- One side of the equipment frame on a rover's deck. Users bolt loads to its top and sides with M4, anywhere along it, without drilling.
- Carries half of a 27 kg payload, 135 N, in the worst case at mid-span.
- Datum: middle of its length; y along it.
- Two M4 screws come up through the deck at y = -120 and 140, each through a 12 mm spacer that lifts it 2 mm.
- At y = 180 it butts against the side of a cross member. At the other end a second cross member, 20 mm wide, butts against its inner side between y = -180 and -160.
- Corner brackets for 20 mm members join them.
- Indoor use, handled often. 600 a year.

Bolting anywhere without drilling asks for a continuous slot on each side, which an extruded profile has already. I take stock 20 x 20 mm 6063 with 6 mm slots for M4 nuts; it matches the corner brackets and needs no die of our own.

Between the deck screws the span is 260 mm. With 135 N in the middle the moment is 135 x 260 / 4 = 8,800 N mm. The section has about 700 mm³ of modulus, so the stress is 13 MPa and the sag 0.1 mm.

The rail is sawn to 360 mm with square ends, which is all that the butt joints need. The profile comes black anodised, so it resists handling without another coating step. The cut ends stay bright, and their burr is brushed off.

The part in CadQuery (millimetres):

```python
"""Long rail. It lies along x here, which is the brief's y."""

import cadquery as cq

RAIL, RAIL_SLOT, RAIL_BORE, RAIL_R = 20, (6.2, 1.6, 11, 3.4, 6.1), 4.2, 1.5  # slot 6 profile: opening, lip, width inside, depth of that width, depth
LONG_RAIL_L = 360
RAIL_BEVEL = 0.8


def slot_cutter(size, slot, bevel, length):
    """A T-slot in the +y side of a square rail along x, bevelled at its mouth."""
    opening, lip, width, straight, depth = slot
    half = [(opening / 2 + bevel, 0), (opening / 2, bevel), (opening / 2, lip), (width / 2, lip), (width / 2, straight), (width / 2 - depth + straight, depth)]
    points = [(size / 2 - d, w) for w, d in half] + [(size / 2 - d, -w) for w, d in half[::-1]]
    return cq.Workplane("YZ").polyline(points).close().extrude(length / 2, both=True)


length = LONG_RAIL_L

result = (
    cq.Workplane("XY")
    .box(length, RAIL, RAIL)
    .edges("|X")
    .fillet(RAIL_R)
    .faces(">X")
    .workplane(origin=(0, 0, 0))
    .hole(RAIL_BORE)
)

cutter = slot_cutter(RAIL, RAIL_SLOT, RAIL_BEVEL, length)
for angle in (0, 90, 180, 270):
    result = result.cut(cutter.rotate((0, 0, 0), (1, 0, 0), angle))
```
